Stiffen a large rubber seal from within. The seal is pressed into a 460 mm bore, 12 mm deep, and its lip rubs on a 425 mm cylinder inside; the stiffener is embedded in the rubber between them. It must keep the heel tight in the bore and the lip's root in place, yet leave at least 1 mm of rubber toward the bore and several millimetres of free lip. Supports in the rubber mould press on its upper flat face and leave small openings there, so rain reaches the metal. About 2,000 are needed a year.

The heel needs a stiff hoop and the lip's root a stiff shelf, which makes an angle section: a wall 10 mm high and a flange 9.8 mm wide. With 457.6 mm outside, 1.2 mm is left for rubber in the bore. The flange stops at 438 mm, 6.5 mm from the cylinder, so that the lip can bend.

DC01 sheet of 1.2 mm forms easily. A flat ring is cut, and its rim is spun up over a mandrel; at 2,000 a year this needs no press tool nearly half a metre across. The inside bend radius is 2 mm, more than the sheet's thickness, so the rim doesn't crack. The flange stays flat for the mould's supports. Since these leave bare spots that rain reaches, the ring is zinc plated all over.

CAD program (OpenSCAD, mm):

```openscad
// Seal case. The steel angle ring inside the outer seal; the inner face of its flange is z = 0.
// Drawn upside down: in the seal the flange is on top and the wall points down

$fn = 360;

CASE_D = 457.6;
CASE_BORE = 438;
CASE_T = 1.2;
CASE_H = 10;
CASE_BEND = 2;

wall = CASE_D / 2 - CASE_T;
top = CASE_H - CASE_T;

// Quarter bend from the flange (i = 0) up to the wall (i = steps)
steps = 16;
function bend(r, i) = [
    wall - CASE_BEND + r * sin(90 * i / steps),
    CASE_BEND - r * cos(90 * i / steps)
];

module section() {
    polygon(concat(
        [[CASE_BORE / 2, 0], [CASE_BORE / 2, -CASE_T]],
        [for (i = [0 : steps]) bend(CASE_BEND + CASE_T, i)],
        [[CASE_D / 2, top], [wall, top]],
        [for (i = [steps : -1 : 0]) bend(CASE_BEND, i)]
    ));
}

rotate_extrude() section();
```
